Two identical small gearmotors aim a camera, and both need the same pinion. The motor shaft is 4 mm across, with a flat 11.5 mm long at its end. One pinion meets a 64-tooth gear at a centre distance of 42 mm, the other a 76-tooth gear at 48 mm; both gears are aluminium, module 1, with a 20° pressure angle and 6 mm wide teeth; the larger one is black anodised. The second pinion runs in a guard with a 23 mm bore and may get wet. A motor gives up to 0.45 N m at low speed. It must be possible to take a pinion off and fit it again. At two per robot, 50 are needed a year.

Both gear pairs ask for the same pinion: 2 × 42 − 64 and 2 × 48 − 76 are both 20 teeth. That makes it 22 mm over the tips, with 0.5 mm all round in the guard. The flanks are thinned slightly for backlash, so small errors in the centre distance don't jam it.

The tooth load is 0.45 / 0.010 = 45 N, which is light for 6 mm of width. I choose free-cutting brass: it hobs cleanly, doesn't rust when it gets wet, and as an unlike metal seldom galls on aluminium. In the wet, though, brass makes bare aluminium corrode. The larger gear's anodising prevents that only until it wears off the flanks, so the second pair must be kept coated with water-resistant grease.

Behind the teeth a 12 mm hub, 5.5 mm long, brings the length to 11.5 mm, the same as the shaft's flat. An M3 set screw in the hub presses on that flat, so the pinion can't slip and comes off with one key. Putting the screw there keeps its hole out of the teeth. The bore is reamed to 4.02 mm, since play there would become runout at the mesh.

The part in FreeCAD (millimetres):

```python
"""Pinion."""

import math
import FreeCAD as App
import Part
from FreeCAD import Vector

X = Vector(1, 0, 0)
SLIDING_FIT = 0.02
PINION_TEETH = 20
GEAR_W = 6
BACKLASH = 0.12
PINION_L = 11.5
PINION_BORE = 4 + SLIDING_FIT


def polar(r, angle):
    return Vector(r * math.cos(math.radians(angle)), r * math.sin(math.radians(angle)), 0)


def involute(teeth):
    """A spur gear of module 1 and 20 degrees, with a tooth on +x."""
    pitch, pressure = teeth / 2, math.radians(20)
    base, root, tip = pitch * math.cos(pressure), pitch - 1.25, pitch + 1
    roll = lambda r: math.tan(a := math.acos(min(base / r, 1))) - a
    half = lambda r: math.degrees((math.pi / 2 - BACKLASH) / teeth + roll(pitch) - roll(r))
    low, edges = max(base, root), []
    for k in range(teeth):
        at = lambda r, hand, k=k: polar(r, 360 * k / teeth + hand * half(r))
        rise, fall = ([at(r, hand) for r in (low, pitch, tip)] for hand in (-1, 1))
        if low > root:
            edges.append(Part.LineSegment(at(root, -1), rise[0]).toShape())
        edges += [
            Part.Arc(*rise).toShape(),
            Part.LineSegment(rise[-1], fall[-1]).toShape(),
            Part.Arc(*fall[::-1]).toShape(),
        ]
        if low > root:
            edges.append(Part.LineSegment(fall[0], at(root, 1)).toShape())
        edges.append(Part.LineSegment(at(root, 1), at(root, -1, k + 1)).toShape())
    return Part.Face(Part.Wire(edges))


pinion = involute(PINION_TEETH).extrude(Vector(0, 0, -GEAR_W))
pinion = pinion.fuse(Part.makeCylinder(6, PINION_L, Vector(0, 0, -PINION_L))).removeSplitter()
pinion = pinion.cut(Part.makeCylinder(PINION_BORE / 2, PINION_L + 2, Vector(0, 0, -PINION_L - 1)))
pinion = pinion.cut(Part.makeCylinder(3 / 2, 5, Vector(6, 0, (-GEAR_W - PINION_L) / 2), -X))

result = pinion.removeSplitter()
Part.show(result)
```
